- The body of a wired two-hand controller for a school robot arm: it carries two thumb sticks and is what the pupil holds.
- Origin midway between the sticks, y away from the user.
- Sticks at x = ±17 mm, each on a circuit board 26 mm wide and 34 mm deep.
- Each board stands on four M3 pillars, 10 mm high, at ±10 and ±13.3 mm from its stick. Their screws come from below.
- The ribbon leaves from the far edge of the boards.
- Held by hands from age 12 up, thumbs on the sticks; laid on a desk between turns.
- At most 120 mm wide.
- 1,000 a year.

Two boards on pillars need only a flat plate, so I use 3 mm acrylic, laser-cut. A curved outline takes no more tooling than a straight one, and here the outline does the work of a grip.

Behind the sticks the edge lies 20 to 24 mm from the centreline, just beyond the boards, so the ribbon leaves freely. Towards the user the plate spreads into two horns that reach about 45 mm back and lie in the palms. Between them the edge is cut back to 24 mm, which makes room for the fingers. The plate is about 101 mm wide, under the 120 mm limit. The arcs of the edge meet at shallow angles, so no sharp corner meets the hand.

Eight 3.3 mm holes pass the pillar screws. Their heads stand 3 mm below the plate and serve as its feet on the desk.

The part in CadQuery (millimetres):

```python
"""Gamepad plate."""

import cadquery as cq

T = 3  # black extruded acrylic
FREE = 3.3  # an M3 screw passes
PAD_EDGE = [  # the right half, as arcs: through, to
    ((19.5, 23.4), (22, 24)), ((28, 23.2), (33, 20)), ((35.6, 18), (37.5, 15)), ((46, -6), (50.5, -27)),
    ((48.8, -37), (43, -44.5)), ((41.8, -44.8), (40.6, -44.4)), ((34.5, -38), (29, -30)), ((24, -25.5), (17, -24)),
]
PAD_TOP = (17, 23)
STICK_X = 17
STICK_HOLES = [(x * 10, y * 13.3) for x in (-1, 1) for y in (-1, 1)]

edge = cq.Workplane("XY").moveTo(0, PAD_TOP[1]).lineTo(*PAD_TOP)
for through, end in PAD_EDGE:
    edge = edge.threePointArc(through, end)
half = edge.lineTo(0, PAD_EDGE[-1][1][1]).close().extrude(T)

plate = (
    half.mirror("YZ", union=True)
    .faces(">Z")
    .workplane(origin=(0, 0, 0))
    .pushPoints([(side * STICK_X + x, y) for side in (-1, 1) for x, y in STICK_HOLES])
    .hole(FREE)
)

result = plate
```
